Along each long side of a low indoor vehicle, a rail holds the edges of the top covers, which meet 282.5 mm from the vehicle's centreline. From that line and from mid-length, the deck's M4 screws enter from above at 275 mm, ±134 and ±362 mm along; the side and end covers' M5 screws enter at 290 mm, ±134 and ±369 mm along. The rail is welded to two 25.4 mm square posts, 284 mm from the centreline, 268 mm behind and 245 mm ahead of the middle, and carries 24 mm wide tabs below it at ±376 mm. A plate of 510 mm diameter turns between the two rails, someone may press 500 N anywhere on them, and 400 are needed a year.

A closed tube suits a rail that is held at two points and pressed anywhere. I saw it from 38.1 × 25.4 mm S235 tube with a 2.5 mm wall.

The front end overhangs its post most, by 144 mm. There 500 N gives 500 × 144 / 2,170 mm³ = 33 MPa.

The width comes from the two rows of screws, 15 mm apart. With their rivet nuts' heads they need about 22 mm of flat face, and a 25.4 mm tube has only 19.4 mm between its corner radii. The wall is too thin for good threads, so it takes M4 and M5 rivet nuts, countersunk flush so that the covers lie flat.

The length of 777.4 mm just covers the end tabs. The holes are the same fore and aft, so one rail serves both sides when turned round. The posts need no holes in it: the welding jig places them.

The model, in build123d:

```python
"""Side rail. The origin is the middle of the tube, at the vehicle's mid-length and 284 mm from its centreline; x points outward, y along the rail and z up."""

import math
from build123d import *

RIVET_NUTS = {4: (6, 6.9, 8.7, 4.5), 5: (7, 7.9, 9.8, 5.5)}  # reduced head, as set: hole, head, length, thread
DECK_SCREW_X, DECK_SCREW_YS, DECK_END_SCREW = 275, (134, 362), 376
RIM_SCREW_X, RIM_SCREW_YS = 290, (134, 369)
TUBE = 25.4
RAIL_W = 38.1
TUBE_WALL = 2.5
RAIL_X = 284
RAIL_L = 2 * DECK_END_SCREW + TUBE
SIDES = (1, -1)


def corners_of(width, height, at=(0, 0)):
    return [(at[0] + i * width / 2, at[1] + k * height / 2) for i in SIDES for k in SIDES]


def chamfered(section):
    """The corners of a half section; (r, z, c) is a corner with a chamfer c."""
    out = []
    for k, (r, z, *c) in enumerate(section):
        for other in (section[k - 1], section[(k + 1) % len(section)]) if c else ():
            far = math.dist((r, z), other[:2])
            out.append((r + (other[0] - r) * c[0] / far, z + (other[1] - z) * c[0] / far))
        if not c:
            out.append((r, z))
    return out


def half(section):
    """A half section in the XZ plane, to revolve about Z."""
    with BuildSketch(Plane.XZ) as sketch:
        with BuildLine():
            Polyline(chamfered(section), close=True)
        make_face()
    return sketch.sketch


DECK_HOLES = [p for y in DECK_SCREW_YS for p in corners_of(2 * DECK_SCREW_X, 2 * y)] + [(0, way * DECK_END_SCREW) for way in SIDES]
RIM_HOLES = [p for y in RIM_SCREW_YS for p in corners_of(2 * RIM_SCREW_X, 2 * y)]


def rivet_nut_hole(size, depth):
    """Goes down from z = 0; the nut's head lies flush in its countersink."""
    hole, head = RIVET_NUTS[size][:2]
    return revolved([(0, 1), (head / 2 + 1, 1), (hole / 2, (hole - head) / 2), (hole / 2, -depth), (0, -depth)])


def tube_section(width, plane):
    with BuildSketch(plane) as section:
        RectangleRounded(width, TUBE, TUBE_WALL + 0.5)
        RectangleRounded(width - 2 * TUBE_WALL, TUBE - 2 * TUBE_WALL, 0.5, mode=Mode.SUBTRACT)
    return section.sketch


RAIL_NUTS = {size: [Pos(x - RAIL_X, y, TUBE / 2) for x, y in points if x > 0] for size, points in ((4, DECK_HOLES), (5, RIM_HOLES))}


def revolved(section):
    with BuildPart() as piece:
        revolve(half(section), Axis.Z)
    return piece.part


with BuildPart() as rail:
    extrude(tube_section(RAIL_W, Plane.XZ), RAIL_L / 2, both=True)
    for size, places in RAIL_NUTS.items():
        with Locations(places):
            add(rivet_nut_hole(size, TUBE / 2), mode=Mode.SUBTRACT)

result = rail.part
```
